The rear bearing wall of an aircraft servo stands across a box with room from x 2.8 to 111.2 and z 2 to 67 mm, measured from the lower left corner. It holds a shaft bush with a 10 mm seat at (38, 44), loaded with 260 N. Posts with 5 mm spigots, 1.8 mm long, meet it at (8.5, 61), (66, 61), (66, 39), (8, 45.5), (36, 62), (7.5, 37.5), (35, 9) and (50, 9); the last three carry the motor, so their places set gear centres. The 30 mm motor can passes through at (19.7, 21.3). A circuit board mounts at x 57 and 103, z 20 and 62, and a tie bracket at (68, 20). Two wires pass the right edge at x 110, and the three wires of the supply lead cross under the wall near (103, 12). 400 are wanted yearly.

The motor and the shaft's rear end take their places from this wall, so its hole positions decide how the gears mesh. A flat plate needs no fold that could disturb them. It is laser-cut from 2 mm 5052, and the bush seat and all eight spigot seats are then reamed in one jig.

Two millimetres suits the 1.8 mm spigots, which stay below the surface so screws clamp the plate. The bush presses on its seat with 260 / (10 × 2) = 13 MPa.

The motor's opening is 31 mm, 0.5 mm clear all round. It breaks through the sloping lower left corner, which leaves an open bay. Five 4.2 mm holes take press-in threads for the board and the bracket, since 2 mm of soft sheet holds a tapped M3 thread poorly.

The right edge stops at x 107 to let the wires by. Right of x 59 the lower edge lies at z 15, which lets the supply lead through underneath. Two windows, 27 × 36 and 20 × 9 mm, save about 6 g.

The model, in build123d:

```python
"""Bulkhead, drawn flat from the box's lower left corner: y here is the box's z, and the plate's rear face lies on z = 0."""

from math import cos, radians, sin
from build123d import *

def polar(radius, angle, centre=(0, 0)):
    return centre[0] + radius * cos(radians(angle)), centre[1] + radius * sin(radians(angle))


CLINCH_HOLE = 4.2
SHEET = 2
WALL_TOP = 66.5
AXIS = (38, 44)  # x and z of the output shaft
REAR_BUSH_D = 10
MODULE = 0.8
SECOND_CENTRES = 24.2
MOTOR_TEETH = 18
WHEEL_TEETH = 36
FIRST_CENTRES = MODULE * (MOTOR_TEETH + WHEEL_TEETH) / 2
MESH_ANGLE = 110
IDLER = polar(-SECOND_CENTRES, MESH_ANGLE, AXIS)
PIVOT = (IDLER[0] - FIRST_CENTRES, IDLER[1])
SPIGOT_D = 5
BULKHEAD_XS, BULKHEAD_BOTTOM, BULKHEAD_CORNER, BULKHEAD_NOTCH = (3.5, 107), 4, (30, 33), (59, 15)
BULKHEAD_WINDOWS = [((86, 41), (27, 36)), ((52, 29), (20, 9))]  # middle and size
BRACE_X = 68
BRACE_SLOTS = (10.5, 18)
PILLARS = [(8.5, 61), (66, 61), (66, 39)]
POT_PILLARS = [(8, 45.5), (36, 62)]
MOTOR_D = 30
MOTOR_OFFSET = 5
MOTOR_ROOM = 0.5
SPACERS = [(7.5, 37.5), (35, 9), (50, 9)]
BOARD_AT = (80, 41)
BOARD_PITCH = (46, 42)
BOARD_SCREWS = [(BOARD_AT[0] + i * BOARD_PITCH[0] / 2, BOARD_AT[1] + j * BOARD_PITCH[1] / 2) for i in (-1, 1) for j in (-1, 1)]


def from_pivot(x, z):
    return PIVOT[0] + x, PIVOT[1] + z


MOTOR_CENTRE = from_pivot(-MOTOR_OFFSET, 0)
BRACE_SCREW = (BRACE_X, SHEET + BRACE_SLOTS[1])
BULKHEAD_SEATS = [([AXIS], REAR_BUSH_D), (PILLARS + POT_PILLARS + SPACERS, SPIGOT_D), ([BRACE_SCREW, *BOARD_SCREWS], CLINCH_HOLE)]

(x0, x1), (notch_x, notch_z) = BULKHEAD_XS, BULKHEAD_NOTCH
with BuildPart() as bulkhead:
    with BuildSketch() as plate:
        Polygon((x0, BULKHEAD_CORNER[1]), (BULKHEAD_CORNER[0], BULKHEAD_BOTTOM), (notch_x, BULKHEAD_BOTTOM), (notch_x, notch_z),
                (x1, notch_z), (x1, WALL_TOP), (x0, WALL_TOP), align=None)
        fillet(plate.vertices(), SHEET)
        with Locations(MOTOR_CENTRE):
            Circle(MOTOR_D / 2 + MOTOR_ROOM, mode=Mode.SUBTRACT)
        for at, size in BULKHEAD_WINDOWS:
            with Locations(at):
                RectangleRounded(*size, 2 * SHEET, mode=Mode.SUBTRACT)
        for places, d in BULKHEAD_SEATS:
            with Locations(*places):
                Circle(d / 2, mode=Mode.SUBTRACT)
    extrude(amount=SHEET)

result = bulkhead.part
```
